Owners change the battery of a floor robot through an opening in its underside, and this door closes it. The opening is 78 × 42 mm with 5 mm corners, in a floor 2.5 mm thick. From the middle of its rear edge, a boss for one 2.2 mm screw, with a head 4.2 mm wide and 1.8 mm high, stands 74.6 mm forward; its foot is 1.6 mm above the floor's inner face. The pack weighs 200 g and lies 1.4 mm above that face on a foam pad 2 mm thick and 56 mm long. A hard set-down of 10 g presses it on the door with 20 N. The battery bay's walls stand on the floor's inner face and reach 1.4 mm in over the opening's sides, where they stop the door. A notch in them, 14 mm wide and 1.8 mm high, leaves room for a hook at the middle of the rear edge; another, 9 mm wide, lies round the boss. Nothing may stand below the floor's outer face, which slides over sills. We need 60,000 a year.

One screw can hold the door if the other end hooks in. I mould it in ABS, 77.4 × 41.4 mm, with 0.3 mm of play all round and 2.5 mm thick, as the floor is.

At the rear a tongue 13 mm wide and 1.5 mm thick reaches 2 mm over the floor's inner face. With 10 N on it and a 2.3 mm lever, it sees 23 / 4.9 = 4.7 MPa. Its underside lies on the floor: with a gap of 0.2 mm there, the pack's weight would drop the door's rear edge 0.2 mm below the outer face, where nothing may stand. Between tongue and screw the plate spans about 76 mm. The pack's 20 N, spread over the pad's 56 mm, bend it with 10 × (38 - 14) = 240 N mm, or 5.6 MPa across its full width. Ribs would only take room from the battery.

At the screw a pad adds 1.6 mm of thickness on the inside. The head can then sink into a 4.6 mm recess and still bear on 1.5 mm of plastic, and it stays 0.8 mm inside the outer face, clear of sills.

The part in CadQuery (millimetres):

```python
"""Battery hatch, drawn where it sits in the robot: x points forward, y to the robot's left, z up from the ground.
The middle of the opening's rear edge is at x = 16.6, y = -40; the floor's outer face is at z = 10, its inner face at z = 12.5."""

import cadquery as cq

SKIN = 2.5
PLAY = 0.3
SMALL_CLEAR = 2.5
BELLY = 10
FLOOR = BELLY + SKIN
HATCH_X, HATCH_Y, HATCH_SCREW = (16.6, 94.6), (-61, -19), (91.2, -40)

(x0, x1), (y0, y1), (x, y) = HATCH_X, HATCH_Y, HATCH_SCREW

hatch = (
    cq.Workplane("XY", origin=(x0 + PLAY, y0 + PLAY, BELLY))
    .box(x1 - x0 - 2 * PLAY, y1 - y0 - 2 * PLAY, SKIN, centered=False)
    .edges("|Z")
    .fillet(4.7)
)

screw_pad = cq.Workplane("XY", origin=(x1 - 6.6, y, FLOOR)).box(
    6.6 - PLAY, 8.4, 1.6, centered=(False, True, False)
)

# the tongue lies on the floor's inner face
tongue = cq.Workplane("XY", origin=(x0 - 2, y, FLOOR)).box(
    4.4, 13, 1.5, centered=(False, True, False)
)

result = (
    hatch.union(screw_pad)
    .union(tongue)
    .faces("<Z")
    .workplane(origin=(x, y, BELLY))
    .cboreHole(SMALL_CLEAR, 4.6, SKIN + 0.1)
)
```
